- First gear of a toy's drive, fixed on the motor's shaft.
- Datum: the motor's nose face. The shaft is 1 mm in diameter and ends 4.3 mm out; a straight knurl on it measures 1.07 mm. A boss 4 mm across stands 0.5 mm high round the shaft.
- It drives a 30-tooth gear at one third of its speed: module 0.5, 20° pressure angle, profile shift −0.3, centres 10 mm apart. That gear's teeth lie 1.3 to 3.3 mm from the datum and float 0.2 mm either way.
- The housing begins 4.8 mm from the datum.
- 0.06 mN m at up to 12,000 rpm; 0.3 mN m when a wheel is held on battery. Greased, dry.
- 100,000 a year.

One third of the speed means 10 teeth. So few teeth are thin at the root, so the profile is shifted by +0.3, which matches the mate's −0.3 and keeps the centres at 10 mm.

The tooth force is at most 0.3 / 2.5 = 0.12 N, so moulded acetal is ample, and it runs quietly in grease. The teeth are 3.5 mm long. They run from 0.8 mm off the motor, clear of its boss, to the shaft's end, and cover the mating gear through its whole float.

The bore is 0.98 mm, so the knurl bites by 0.09 mm and no glue is needed. A countersink on the motor's side leads the shaft in. The single pin gate sits on the outer face between bore and tooth roots, away from the teeth.

The model, in FreeCAD:

```python
"""Motor pinion. z = 0 is its face toward the motor, 0.8 mm out from the motor's nose face; z points to the shaft's end."""

import FreeCAD as App
import Part
from FreeCAD import Vector
from math import acos, cos, degrees, pi, radians, sin, tan

LEAD = 0.3


def toward(point, distance, angle):
    return point + Vector(distance * cos(radians(angle)), distance * sin(radians(angle)), 0)


MODULE = 0.5
PINION = 10
SHIFT = 0.3
MOTOR_PINION_FACE = 3.5
STUB = 0.9
MOTOR_SHAFT_D = 1


def gear_outline(module, teeth, shift, addendum=STUB):
    """Involute teeth of 20 degrees, with a tooth on +x."""
    pressure, pitch_r = radians(20), module * teeth / 2
    base_r, root_r, tip_r = pitch_r * cos(pressure), pitch_r + module * (shift - 1.25), pitch_r + module * (shift + addendum)
    thickness = module * (pi / 2 + 2 * shift * tan(pressure) - 0.09)

    def half(r):
        roll = acos(min(base_r / r, 1))
        return degrees(thickness / (2 * pitch_r) + tan(pressure) - pressure - tan(roll) + roll)

    start_r = max(base_r, root_r + 0.1 * module)
    radii = (start_r, (start_r + tip_r) / 2, tip_r)
    center = Vector(0, 0, 0)
    edges = []
    for k in range(teeth):
        at, after = k * 360 / teeth, (k + 1) * 360 / teeth
        rising, falling = [[toward(center, r, at + side * half(r)) for r in radii] for side in (-1, 1)]
        root_start = toward(center, root_r, at - half(start_r))
        root_end = toward(center, root_r, at + half(start_r))
        root_next = toward(center, root_r, after - half(start_r))
        edges += [
            Part.LineSegment(root_start, rising[0]).toShape(),
            Part.Arc(*rising).toShape(),
            Part.LineSegment(rising[2], falling[2]).toShape(),
            Part.Arc(*reversed(falling)).toShape(),
            Part.LineSegment(falling[0], root_end).toShape(),
            Part.LineSegment(root_end, root_next).toShape(),
        ]
    return Part.Face(Part.Wire(edges))


teeth = gear_outline(MODULE, PINION, SHIFT)
pinion = teeth.extrude(Vector(0, 0, MOTOR_PINION_FACE))
pinion = pinion.cut(Part.makeCylinder((MOTOR_SHAFT_D - 0.02) / 2, MOTOR_PINION_FACE))
sink_r = MOTOR_SHAFT_D / 2 + LEAD
pinion = pinion.cut(Part.makeCone(sink_r, 0, sink_r))

result = pinion
Part.show(result)
```
